This is the front of a small robot's head. It covers a square camera, 25 x 25 mm, and shares the camera's side screws. Take the lens axis and the camera's front face as datum. The lens is 14 mm across and stands 12 mm out. Two M2 screws enter each side of the camera 5.5 mm behind its front, 7 above and 7 below the axis. They first pass the head's frame, whose outer faces are 14 mm either side of the axis. A servo begins 19.5 mm behind the camera's front and turns with the head. A hood shares the upper screws, and its visor ends 12.6 mm in front of the camera, 26 above the axis. The head weighs about 0.1 kg and hits the floor when the robot falls, several times a day. The lens is focused by hand. 1,000 are needed a year.

The screws sit in the camera's sides, so the plate needs two cheeks that lie outside the frame at 14 mm. I cut it from 1.5 mm 5052-H32 and bend it: front, cheeks and chin come from one blank with no tool, which suits 1,000 a year.

The cheeks reach 12.5 mm back, past the screws at 5.5. The front runs from 20 mm below the lens axis to 19 above, and so covers the whole camera. The chin turns back 14.5 mm under it and ends 5 short of the servo.

The lens hole is 14.4 mm, 0.2 clear all round, and the lens can still be turned from outside. A slot 1.2 mm wide runs from it to the top edge.

The lens stands 10.5 mm proud of the plate, so the plate alone can't shield it in a fall on the face. The hood's visor reaches 0.6 past the lens, but only above it, and a floor that meets the face from below would strike the lens. So the plate carries two posts, bought round aluminium standoffs 5 mm across and 12 long, 12 below the axis and 8 to each side. Each is held by an M2x5 screw with thread lock, countersunk flush in the plate's back; the camera covers the screws, so the posts go on before the plate is fitted. They end 13.5 in front of the camera, 1.5 past the lens, and leave its sides free for focusing. A flat floor that rests on posts and visor stays 1 mm clear of the lens.

The model, in FreeCAD, with the countersunk screw holes for the two posts, which are parts of their own:

```python
"""Face plate. y runs backward and z up; the origin lies 29.5 behind the camera's front and 15 below the lens axis."""

import math
import FreeCAD as App
import Part
from FreeCAD import Vector

T = 1.5
R = T  # inside bend radius: one thickness
B = R + T  # from a flange's outside to the start of its bend
M2_CLEAR = 2.2
M2_SINK, SINK_HOLE = 4.4, 2.4  # countersink and its hole
SMALL_HALF = 12.5
FACE_Y, FACE_LOW, FACE_HIGH = -29.5, -5, 34
LENS_Z = 15
LENS_D = 14
CAMERA_SCREWS = [(-24, 8), (-24, 22)]
POST_SCREWS = [(-8, LENS_Z - 12), (8, LENS_Z - 12)]  # two posts, 5 across and 12 long, guard the lens from below

FRONT = Vector(0, -1, 0)


def bend(a, b):
    """Bends the face's edge a to b (metal on its left) backward by 90 degrees."""
    a, b = Vector(a[0], FACE_Y, a[1]), Vector(b[0], FACE_Y, b[1])
    section = Part.Face(Part.makePolygon([a, b, b + FRONT * T, a + FRONT * T, a]))
    return section.revolve(a - FRONT * R, b - a, 90)


def round_corners(flange, y, radius):
    """Rounds a flange's corners at its back end y."""
    edges = [e for e in flange.Edges if abs(e.CenterOfMass.y - y) < 0.01 and abs(e.Length - T) < 0.01]
    return flange.makeFillet(radius, edges)


half, chin = SMALL_HALF + T - R, 10

# the face, with the lens hole and a slot from it to the top
lens_r, slot = (LENS_D + 0.4) / 2, 1.2 / 2
slot_low = LENS_Z + math.sqrt(lens_r**2 - slot**2)
right = [
    (chin, FACE_LOW + B),
    (chin, FACE_LOW + B + 1),
    (half, FACE_LOW + B + 1),
    (half, FACE_HIGH),
    (slot, FACE_HIGH),
    (slot, slot_low),
]
corners = [(-x, z) for x, z in reversed(right)] + right
outline = Part.makePolygon([Vector(x, FACE_Y, z) for x, z in corners])
lens = Part.Arc(
    Vector(slot, FACE_Y, slot_low),
    Vector(0, FACE_Y, LENS_Z - lens_r),
    Vector(-slot, FACE_Y, slot_low),
).toShape()
face = Part.Face(Part.Wire(outline.Edges + [lens])).extrude(FRONT * T)

# the sides
side_bend = bend((half, 1), (half, FACE_HIGH))
corners = [(FACE_Y + R, 1), (-17, 1), (-17, FACE_HIGH - 4), (FACE_Y + R, FACE_HIGH)]
outline = Part.makePolygon([Vector(SMALL_HALF + T, y, z) for y, z in corners + corners[:1]])
side = round_corners(Part.Face(outline).extrude(Vector(T, 0, 0)), -17, 2)
for y, z in CAMERA_SCREWS:
    side = side.cut(Part.makeCylinder(M2_CLEAR / 2, 3 * T, Vector(SMALL_HALF, y, z), Vector(1, 0, 0)))
sides = [side_bend, side]
sides += [s.mirror(Vector(0, 0, 0), Vector(1, 0, 0)) for s in sides]

# the lip under the camera
lip_bend = bend((-chin, FACE_LOW + B), (chin, FACE_LOW + B))
lip = Part.makeBox(2 * chin, 13, T, Vector(-chin, FACE_Y + R, FACE_LOW))
lip = round_corners(lip, FACE_Y + R + 13, 1.5)

plate = face.multiFuse(sides + [lip_bend, lip]).removeSplitter()

# from the back, flush under the camera
for x, z in POST_SCREWS:
    seat = Vector(x, FACE_Y, z)
    plate = plate.cut(Part.makeCylinder(SINK_HOLE / 2, 2 * T, seat, FRONT))
    plate = plate.cut(Part.makeCone(M2_SINK / 2, SINK_HOLE / 2, (M2_SINK - SINK_HOLE) / 2, seat, FRONT))

result = plate.removeSplitter()
Part.show(result)
```
